This is the lower chord of each long face of a robot body that straddles a conveyor. It fits between two legs whose facing sides are 2,164 mm apart. A 50 mm square post stands on its middle, and two 50 mm square braces land on its top, their axes 1,023 mm either side of the middle. M8 screws enter its outer face 22 mm above the underside: for corner plates at ±942 and ±1,055 mm from the middle, and for site guards every 105 mm from ±185 to ±815 mm. When a carriage hits its end stop, each leg loads the sill's end with up to 3.7 kN lengthwise. The hall is damp and dusty; 80 are needed a year.

I saw it from 50 x 50 x 4 mm square tube in S235, which matches the post and braces and welds flush to them. At a nut hole about 665 mm² remain, so 3.7 kN gives only 6 MPa. The tube is sized by its joints and by room for nuts, not by strength.

A 4 mm wall is thin for an M8 thread, so the outer face gets 18 countersunk seats for rivet nuts that lie flush under the plates. They sit 3 mm off the tube's centreline, at the height the screws ask for. I drill them from a jig after welding, because shrinkage would shift holes made earlier. The legs close both ends, so a 6 mm hole in the middle of the inner wall lets hot air out during welding.

CAD program (CadQuery, mm):

```python
"""Sill. Lies along z; x points out of the face and y down. The origin is on the tube's axis, at one end."""

import cadquery as cq

WIDTH = 2300
SKIN = 3
LEG, TUBE, TUBE_R = 65, 50, 6
TUBE_WALL = 4
FRAME_X = WIDTH / 2 - SKIN
RAIL_L = 2 * (FRAME_X - LEG)
VENT_D = 6
BRACE_FOOT = (1055, 22)
SILL_SCREWS_X = (942, BRACE_FOOT[0])
GUARD_NUTS_X = range(185, 816, 105)  # along the sills, for the guards of the site
NUT_D = 11
NUT_HEAD_D = 12


def both(values):
    return [s * v for v in values for s in (-1, 1)]


def box_tube(w, h, wall, length):
    bore = (
        cq.Workplane("XY")
        .rect(w - 2 * wall, h - 2 * wall)
        .extrude(length)
        .edges("|Z")
        .fillet(TUBE_R - wall)
    )
    return cq.Workplane("XY").rect(w, h).extrude(length).edges("|Z").fillet(TUBE_R).cut(bore)


def vented_tube(length):
    vent = cq.Workplane("YZ", origin=(-TUBE / 2, 0, length / 2)).circle(VENT_D / 2).extrude(TUBE_WALL)
    return box_tube(TUBE, TUBE, TUBE_WALL, length).cut(vent)


sill = (
    vented_tube(RAIL_L)
    .copyWorkplane(cq.Workplane("YZ", origin=(TUBE / 2, TUBE / 2 - BRACE_FOOT[1], RAIL_L / 2)))
    .pushPoints([(0, x) for x in both([*SILL_SCREWS_X, *GUARD_NUTS_X])])
    .cskHole(NUT_D, NUT_HEAD_D, 90, depth=TUBE_WALL)
)

result = sill
```
